- Turns four nuts together, so that a clamp's rear platen moves evenly along its four bars when a die is changed.
- Datum: the gear's own axis. The nuts stand at the corners of a 359 mm square round it, 253.9 from the axis. Each has 36 teeth of module 3, 20°, 30 wide.
- A pinion with 18 such teeth drives it from 226.8 off the axis.
- It turns on a bronze bush, 140 outside and 30 long, which sits in its bore.
- Axial room: 30.4.
- Drive: 108 N m at the pinion, about 20 rpm there, for minutes at a time.
- Greased, behind a sheet guard.
- 120 a year.

The centre distance settles the tooth count. With 36-tooth nuts, 133 teeth of module 3 give 253.5, so 0.35 mm is left for backlash. At the pinion 0.3 is left.

The drive puts 108 N m over a 27 mm radius, or 4.0 kN, on a tooth. Across a 30 mm face that bends it at roughly 100 MPa. The gear turns slowly and seldom, so C45 with hobbed, unhardened teeth is enough.

A solid disc would weigh about 26 kg. Six 80 mm holes on a 265 mm circle take out 7 kg. They leave 23 mm under the tooth roots and 22 mm round the bore. They are flame-cut along with the blank, which is then turned and hobbed. The 30 mm width leaves 0.4 mm of end play.

The model, in CadQuery:

```python
"""Sun gear."""

import math
import cadquery as cq


def sin(a):
    return math.sin(math.radians(a))


def cos(a):
    return math.cos(math.radians(a))


MODULE = 3
SUN_TEETH = 133
GEAR_W = 30
SUN_BUSH = 140


def gear_teeth(teeth):
    """Involute teeth of 20 degrees, from z = 0 down."""
    pitch = MODULE * teeth / 2
    base, root, tip = pitch * cos(20), pitch - 1.25 * MODULE, pitch + MODULE

    def roll(r):
        angle = math.acos(min(base / r, 1))
        return math.degrees(math.tan(angle) - angle)

    def point(r, k, side):
        angle = 360 * k / teeth + side * (90 / teeth + roll(pitch) - roll(r))
        return (r * cos(angle), r * sin(angle))

    radii = [root + (tip - root) * i / 4 for i in range(5)]
    outline = cq.Workplane("XY").moveTo(*point(root, 0, -1))
    for k in range(teeth):
        outline = (
            outline.spline([point(r, k, -1) for r in radii[1:]], includeCurrent=True)
            .lineTo(*point(tip, k, 1))
            .spline([point(r, k, 1) for r in radii[-2::-1]], includeCurrent=True)
        )
        if k < teeth - 1:
            outline = outline.lineTo(*point(root, k + 1, -1))
    return outline.close().extrude(-GEAR_W)


result = (
    gear_teeth(SUN_TEETH)
    .faces(">Z")
    .workplane(origin=(0, 0, 0))
    .hole(SUN_BUSH)
    .faces(">Z")
    .workplane(origin=(0, 0, 0))
    .polarArray(265 / 2, 45, 360, 6)
    .hole(80)
)
```
